- Long wall of a toy crane's foot; two are used, so 60,000 a year.
- Datum: the middle of the wall's bottom edge, on the table.
- Above: a flat plate 2.5 mm thick, its underside at 12.5 mm. It has two slots, 9.91 x 2.5 mm, centred 20 mm to each side and running along the wall.
- Crossing it at 37.25 mm to each side: short walls, 2.5 mm thick and 12.5 mm high. Each has a slot open at the bottom and 6.25 mm deep.
- The wall may not reach beyond the plate, which ends 40 mm to each side.
- Load: about 1 N of crane, all on one wall when it leans; the foot must also stay on when the crane is picked up by its mast.
- A child assembles it without glue.

Picking the crane up is what matters here: the plate must not lift off the wall. I cut the wall from 2.5 mm plywood by laser and give it two tabs, 10 mm long and 2.5 mm tall, which end flush with the plate's top. Each has a slit 1.8 mm wide and 5.5 mm deep. A 2.3 x 5 mm tapping screw cuts into its sides, and the head holds the plate down.

The short walls are slotted from below, so mine are slotted from above, also 6.25 mm deep; the bottom edges then come level on the table. These slots are 2.41 mm wide, to grip 2.5 mm sheet, and flare by 0.4 mm at the mouth so that a child can start them.

At 80 mm long, the wall keeps 1.5 mm of wood outside each slot. That is the spot to break if the joint is forced askew.

The model, in CadQuery:

```python
"""Base side."""

import cadquery as cq

T = 2.5
TAB = 10
GRIP = 0.09  # the plate's slots are this much shorter than the tabs, and a halving slot is this much narrower than the sheet, which is sorted to within 0.05
LEAD_IN = 0.4  # on the corners of each tab, and at the mouth of each halving slot
MARGIN = 1.5  # from a slot to the plate's edge
INSET = MARGIN + T / 2
SLIT_W, SLIT_DEPTH = 1.8, 5.5
BASE_L = 80
BASE_H = 15
BASE_TAB_PITCH = 40
WALL_H = BASE_H - T


def symmetric_plate(x, y, *right):
    """A plate whose outline is the points and their mirror image about its y, placed at x, y."""
    points = [*right, *((-px, py) for px, py in right[::-1])]
    return cq.Workplane("XY", origin=(x, y, 0)).polyline(points).close().extrude(T)


def halving_slot(x, y):
    """The cutter for a slot half way through a base wall, from its flared mouth at x, y toward -y."""
    half = (T - GRIP) / 2
    return symmetric_plate(x, y, (half + LEAD_IN, 0), (half, -LEAD_IN), (half, -WALL_H / 2))


def tab(x, y, length=TAB):
    """A tab at x, y on an edge, pointing along y."""
    return symmetric_plate(x, y, (length / 2, 0), (length / 2, T - LEAD_IN), (length / 2 - LEAD_IN, T))


result = cq.Workplane("XY").box(BASE_L, WALL_H, T, centered=(True, False, False))

for side in (-1, 1):
    result = result.union(tab(side * BASE_TAB_PITCH / 2, WALL_H))

# a slit in each tab takes a screw's point
slits = (
    cq.Workplane("XY")
    .pushPoints([(side * BASE_TAB_PITCH / 2, BASE_H - SLIT_DEPTH / 2) for side in (-1, 1)])
    .rect(SLIT_W, SLIT_DEPTH)
    .extrude(T)
)
result = result.cut(slits)

for side in (-1, 1):  # open at the top
    result = result.cut(halving_slot(side * (BASE_L / 2 - INSET), WALL_H))
```
